This part frames and holds the left lens of a pair of sunglasses, and must let an optician take the lens out.

Datum: lens centre, seen from the front, with + toward the temple and up.

- Lens outline: corners at (-29.1, 21), (27.8, 19), (23.6, -16.1) and (-20.3, -20.8), rounded to 13, 6, 11 and 13 mm. The arcs between them, starting with the top, have radii of 220, 100, 80 and 120 mm. All lie on a sphere of 262 mm radius.
- Lens edge: a tongue 1.0 mm thick, standing 0.115 mm outside that outline; behind it the lens steps in to 0.6 mm inside the outline.
- Two lock halves, 2 mm deep from front to back, meet on the outer side 12.5 mm above the datum. They pull the part shut with about 45 N.
- The bridge and hinge plate lie flat on its back, fixed for good.
- It should look as slim as possible from the front.
- Sweat and salt air; 30,000 a year.

The lens has to come out, so the rim is an open loop that springs apart. That calls for hard-drawn stainless steel 304, which also stands sweat.

The wire is 2 mm deep, to match the lock halves, and shows only 0.9 mm from the front. A groove 1.2 mm wide and 0.5 mm deep takes the lens's 1.0 mm tongue with 0.2 mm to spare for coatings. Its floor lies 0.1 mm outside the lens outline, so the tongue is 0.015 mm oversize and the closed rim grips it. At the groove 1.2 mm² of steel remain, and 45 N give 38 MPa.

The slit is 0.15 mm wide and stays open when the lock shuts. The lock's faces then meet first, and the wire's ends never do.

A numerically controlled bender winds the loop. Every side and corner is a tangent arc on the lens's sphere, the tightest of 6 mm radius.

The part in OpenSCAD (millimetres):

```openscad
/*
Left rim. Its origin is the lens centre, with x forward, y toward the temple and z up.

CENTRE, LOCK_AT, LENS and LOCK are measured from the middle of the whole frame, 36.5 mm nearer the nose.
*/

$fn = 96;

BASE_R = 262;
CENTRE = [-BASE_R, 12, 5.5];
LENS_W = 56;
LENS_GAP = 17;
LENS_CORNERS = [[-29.1, 21], [27.8, 19], [23.6, -16.1], [-20.3, -20.8]];  // outline from the front
LENS_CORNER_R = [13, 6, 11, 13];
LENS_SIDE_R = [220, 100, 80, 120];
RIM_W = 2;
RIM_H = 0.9;
RIM_WALL = 0.4;  // a square groove in place of a V
RIM_OUT = 0.5;  // wire outside the lens's outline
RIM_SLIT = 0.15;  // and between its ends
LOCK_AT = [64.6, 12.5];

// The turn about CENTRE that brings x to the normal at a place on the lens's sphere.
function on_sphere(y, z) =
    let (
        pitch = asin((z - CENTRE.z) / BASE_R),
        yaw = asin((y - CENTRE.y) / BASE_R / cos(pitch))
    )
    [0, -pitch, yaw];

LENS = on_sphere((LENS_GAP + LENS_W) / 2, 0);
LENS_CENTRE = [-BASE_R, 0, 0];
LOCK = on_sphere(LOCK_AT.x, LOCK_AT.y);

// Centre of the side that runs from corner k to the next.
function side_centre(k) =
    let (
        start = LENS_CORNERS[k],
        half = (LENS_CORNERS[(k + 1) % 4] - start) / 2
    )
    start + half
        + [half.y, -half.x] / norm(half) * sqrt(pow(LENS_SIDE_R[k], 2) - half * half);

// Centre of the fillet at corner k, tangent to the sides before and after it.
function corner_centre(k) =
    let (
        before = (k + 3) % 4,
        a = side_centre(before),
        d = side_centre(k) - a,
        ra = LENS_SIDE_R[before] - LENS_CORNER_R[k],
        rb = LENS_SIDE_R[k] - LENS_CORNER_R[k],
        along = (ra * ra - rb * rb + d * d) / (2 * norm(d))
    )
    a + (d * along + [d.y, -d.x] * sqrt(ra * ra - along * along)) / norm(d);

// Clockwise arc between two directions, as [point, outward normal], without its last point.
function arc(centre, r, from, to) =
    let (
        steps = $fn / 2,
        start = atan2(from.y, from.x),
        turn = (start - atan2(to.y, to.x) + 360) % 360
    )
    [
        for (i = [0 : steps - 1])
            let (a = start - turn * i / steps, normal = [cos(a), sin(a)])
            [centre + r * normal, normal]
    ];

function lens_outline() = [
    for (k = [0 : 3])
        let (
            before = side_centre((k + 3) % 4),
            side = side_centre(k),
            corner = corner_centre(k),
            next = corner_centre((k + 1) % 4)
        )
        each concat(
            arc(corner, LENS_CORNER_R[k], corner - before, corner - side),
            arc(side, LENS_SIDE_R[k], corner - side, next - side)
        )
];

// The outline laid on the sphere from its far pole, which keeps the arcs round and tangent.
// Each place is [point, outward, forward].
function lens_arcs() =
    let (pole = LENS_CENTRE * 2)
    [
        for (p = lens_outline())
            let (
                ray = [0, p[0].x, p[0].y] - pole,
                normal = [0, p[1].x, p[1].y],
                point = pole + ray * pow(norm(pole) / norm(ray), 2),
                outward = normal - ray * (2 * (normal * ray) / (ray * ray))
            )
            [point, outward, (point - LENS_CENTRE) / BASE_R]
    ];

// A section (outward, forward), run round the lens's edge.
module round_the_lens(section) {
    places = lens_arcs();
    n = len(section);
    count = len(places);
    points = [
        for (place = places, s = section)
            place[0] + s.x * place[1] + s.y * place[2]
    ];
    faces = [
        for (j = [0 : count - 1], i = [0 : n - 1])
            let (
                a = j * n,
                b = (j + 1) % count * n,
                next = (i + 1) % n
            )
            each [[a + i, b + i, b + next], [a + i, b + next, a + next]]
    ];
    polyhedron(points = points, faces = faces, convexity = 6);
}

// Its groove shuts the lens in all round, once the rim screw has closed the lock.
module make_left_rim() {
    lip = RIM_OUT - RIM_H;
    floor_at = RIM_OUT - RIM_WALL;
    side = RIM_W / 2;
    groove = RIM_W / 2 - RIM_WALL;
    half = [[RIM_OUT, side], [lip, side], [lip, groove], [floor_at, groove]];

    difference() {
        round_the_lens(concat(half, [for (i = [3 : -1 : 0]) [half[i].x, -half[i].y]]));

        // slit
        translate(LENS_CENTRE)
            rotate([0, -LENS.y, 0])
                rotate([0, LOCK.y, LOCK.z - LENS.z])
                    translate([BASE_R, RIM_W / 2, 0])
                        cube([10, 10, RIM_SLIT], center = true);
    }
}

make_left_rim();
```
